The flexible cup of a strain wave gear is bolted to a joint's output flange through its boss, and we need something between the screw heads and that boss. Zero is the boss's inner face, and plus points into the cup.

The boss is 32 mm across with an 18 mm bore. Outside 32 mm the cup's floor is a thin diaphragm that flexes on every turn and must not be nicked. The flange's 17.98 mm spigot comes through the bore and ends at +1.0. Eight M4 screws stand on a 25 mm circle, evenly spaced. Their heads are 7 mm across and 4 mm high, and each pulls 5.6 kN. The joint must carry 95 N m by friction under the boss. The wave generator turns at +6.3, and nothing may touch it. It all runs in grease. 2,000 a year.

The ring has to spread 45 kN over the boss in very little height. The heads take 4 mm of the 6.3 mm available, so 1.8 mm of ring leaves 0.5 mm to the wave generator.

A head bears on a face at least 6.5 mm across, less the hole's mouth, which is 4.8 mm with its chamfer. The bearing area is π/4 x (6.5² - 4.8²) = 15 mm², so the pressure is about 370 MPa. C45 takes that, where a soft aluminium ring would sink in and lose preload. I turn it from bar, part it off, face it, drill it in a jig and chamfer the holes; blackening is enough in grease.

The outside is 32 mm, the same as the boss, so nearly the whole boss is clamped and nothing overhangs to press on the diaphragm. The edge facing it has a 0.5 mm radius, so there is no sharp corner where the diaphragm flexes. The 18.1 mm bore drops over the end of the spigot with a chamfer to lead it on. The 4.3 mm holes leave about 1.3 mm of steel on either side. The fillet under an M4 head can be 4.7 mm across, so on a sharp-edged hole a head could ride on the edge and lose preload as it beds in. A 0.25 mm chamfer at both ends opens the holes to 4.8 mm and takes off the burr.

The model, in CadQuery:

```python
"""Clamp ring."""

import math
import cadquery as cq

EDGE = 0.2  # broken edge
LEAD_IN = 0.3  # chamfer of pilots and seats
HOLE_CHAMFER = 0.25  # clears the fillet under an M4 head, up to 4.7 across
CLEARANCE = {1.6: 1.8, 2: 2.2, 2.5: 2.7, 3: 3.2, 4: 4.3}  # ISO 273 fine, M1.6 medium


def spaced(count, first=0):
    return [first + k * 360 / count for k in range(count)]


def polar(diameter, angles):
    return [(diameter / 2 * math.cos(math.radians(a)), diameter / 2 * math.sin(math.radians(a))) for a in angles]


CUP_BORE = 18
CUP_SCREW_XY = polar(25, spaced(8))
CUP_BOSS_D = 32
CLAMP_T = 1.8

ring = (
    cq.Workplane("XY")
    .circle(CUP_BOSS_D / 2)
    .circle((CUP_BORE + 0.1) / 2)
    .extrude(CLAMP_T)
)
ring = ring.faces("<Z").edges(cq.selectors.RadiusNthSelector(1)).fillet(0.5)  # rounded where the diaphragm flexes
ring = ring.faces("<Z").edges(cq.selectors.RadiusNthSelector(0)).chamfer(LEAD_IN)
ring = ring.faces(">Z").edges().chamfer(EDGE)

ring = (
    ring.faces(">Z")
    .workplane(origin=(0, 0, CLAMP_T))
    .pushPoints(CUP_SCREW_XY)
    .hole(CLEARANCE[4])
)
ring = ring.faces("<Z or >Z").edges(cq.selectors.RadiusNthSelector(0)).chamfer(HOLE_CHAMFER)  # both ends

result = ring
```
